Please design the wall round a crawler's travel motor. It keeps stones off the motor and ties the motor's mounting plate to the frame. Sizes are from the drive axis; "inboard" is from the track's middle plane.

The mounting plate, 15 mm thick, lies 39 to 54 mm inboard. It will be cut to fit inside your piece, but needs a round machined seat of 194 mm diameter. The motor reaches 72 mm from the axis and 128.5 mm inboard. Behind it come a 3 mm cover and the 8 mm tabs that it is screwed to, all inside your piece.

Ahead, the frame ends in a flat plate 185 mm from the axis, which reaches 91 mm above it and 109 below. The track runs round at 142 mm radius, with mud on it. Its guide horns reach in to 116 mm radius, up to 30 mm either side of the middle plane.

Up to 12 kN of weight comes in at the drive axis. 500 a year.

One strip of 8 mm S355 makes the whole wall, open toward the frame. It is cut by laser and rolled in the middle only, so the back of the housing has no seam where stones strike.

The inside radius is 110 mm. That leaves 13 mm of mounting plate round the machined seat. Outside it is 118, which leaves 24 mm to the track for mud. The track's horns reach further in, but they pass beside the band, 9 mm outboard of its edge.

Straight on, the legs would be 236 mm apart over their outsides and miss the frame's plate above and below. They therefore close in by 10 degrees each and arrive 87 mm above and below the axis, with 4 mm of plate left for the upper weld. Each leg is 167 mm long, and the flat strip about 732.

The band is 108 mm wide, from the outer face of the mounting plate to 147 mm inboard. That is 18.5 mm past the motor, enough for the cover and its tabs.

The model, in CadQuery:

```python
"""Guard band. The z axis is the drive axis and points outboard; z = 0 is the band's inboard edge, 147 mm from the track's middle plane. The frame lies toward -x, and the sizes named Y run along x here."""

from math import cos, radians, sin
import cadquery as cq

BEAM_REAR_Y = -200
END_T = 15
HOUSING_FRONT_Y = BEAM_REAR_Y + END_T
GUARD_R, GUARD_T, GUARD_TAPER, GUARD_IN = 118, 8, 10, -147
MOUNT_OUT = -42
MOUNT_T = 12
MOTOR_PLATE_T = 15
GUARD_W = MOUNT_OUT - MOUNT_T + MOTOR_PLATE_T - GUARD_IN
GUARD_LEG = (-HOUSING_FRONT_Y - GUARD_R * sin(radians(GUARD_TAPER))) / cos(radians(GUARD_TAPER))


def leg_point(r, along, side):
    """Point on a leg's face tangent to radius r, a distance along from the bow; side is 1 for +y, -1 for -y."""
    a = radians(GUARD_TAPER)
    return (-r * sin(a) - along * cos(a), side * (r * cos(a) - along * sin(a)))


inner_r = GUARD_R - GUARD_T

band = (
    cq.Workplane("XY")
    .moveTo(*leg_point(GUARD_R, GUARD_LEG, -1))
    .lineTo(*leg_point(GUARD_R, 0, -1))
    .threePointArc((GUARD_R, 0), leg_point(GUARD_R, 0, 1))
    .lineTo(*leg_point(GUARD_R, GUARD_LEG, 1))
    .lineTo(*leg_point(inner_r, GUARD_LEG, 1))
    .lineTo(*leg_point(inner_r, 0, 1))
    .threePointArc((inner_r, 0), leg_point(inner_r, 0, -1))
    .lineTo(*leg_point(inner_r, GUARD_LEG, -1))
    .close()
    .extrude(GUARD_W)
)

result = band
```
